At each end of its stroke a grinding machine's table, moving at 2.5 mm/s, must press an overtravel switch with a cam on its flat rear face. The switch's 10 mm roller stands 5 mm off that face when free; its plunger has 5 mm of stroke, opens the contacts after 2 mm and forces them open after 3.5 mm, and the table can run on for 12 mm after the opening before it meets a solid stop. Each of the 80 cams a year sits over two M5 tapped holes at the roller's height, still 30.4 and 47.4 mm away from the roller's axis as the switch opens; a sheet skirt ends 7 mm below that height, the opening point must be adjustable by 2 mm either way, and oil and grit are about.

The thickness of the cam decides what the switch does. Its toe is 3 mm thick and passes 2 mm clear of the free roller. The lobe is 9.5 mm thick and presses the plunger 4.5 mm: 1 mm past forced opening and 0.5 mm short of the end of its stroke. A 30 degree ramp joins them, so forced opening follows 1.5 / tan 30° = 2.6 mm of table travel after the first opening, well within the 12 mm. The flat lobe then holds the switch down until the table stops.

Two slots, 5.5 mm wide, let the cam shift 2 mm each way. At the solid stop the roller is still 9 mm from the nearer screw head.

The cam is 12 mm high, which clears the skirt by 1 mm, and symmetrical about its middle, so one part turned end for end serves both ends of the stroke. It is milled from C45 flat bar, which bears the roller, and blackened.

CAD program (FreeCAD, mm):

```python
"""Limit cam."""

from math import radians, tan
import FreeCAD as App
import Part
from FreeCAD import Vector

LIMIT_RAMP, LIMIT_CAM_T, LIMIT_CAM_H, LIMIT_CAM_L = 30, (3, 9.5), 12, 62  # degrees; thickness at the toe and on the lobe
LIMIT_CAM_SCREWS, LIMIT_SET = (36, 53), 2  # from the toe; the cams are set in slots, so far each way
CLEARANCE = {3: 3.4, 4: 4.5, 5: 5.5, 6: 6.6, 8: 9, 10: 11, 12: 13.5, 16: 17.5}


def slot(x, y, reach, width, depth):
    """A slot along Y, its middle at (x, y, 0), extruded along +X."""
    r = width / 2
    a, b = y - reach, y + reach
    edges = [
        Part.LineSegment(Vector(x, a, -r), Vector(x, b, -r)).toShape(),
        Part.Arc(Vector(x, b, -r), Vector(x, b + r, 0), Vector(x, b, r)).toShape(),
        Part.LineSegment(Vector(x, b, r), Vector(x, a, r)).toShape(),
        Part.Arc(Vector(x, a, r), Vector(x, a - r, 0), Vector(x, a, -r)).toShape(),
    ]
    return Part.Face(Part.Wire(edges)).extrude(Vector(depth, 0, 0))


toe, lobe = LIMIT_CAM_T
corners = [(0, 0), (0, LIMIT_CAM_L), (-lobe, LIMIT_CAM_L), (-lobe, (lobe - toe) / tan(radians(LIMIT_RAMP))), (-toe, 0)]
outline = Part.makePolygon([Vector(x, y, -LIMIT_CAM_H / 2) for x, y in corners + corners[:1]])
cam = Part.Face(outline).extrude(Vector(0, 0, LIMIT_CAM_H))
for y in LIMIT_CAM_SCREWS:
    cam = cam.cut(slot(-lobe, y, LIMIT_SET, CLEARANCE[5], lobe))

result = cam
Part.show(result)
```
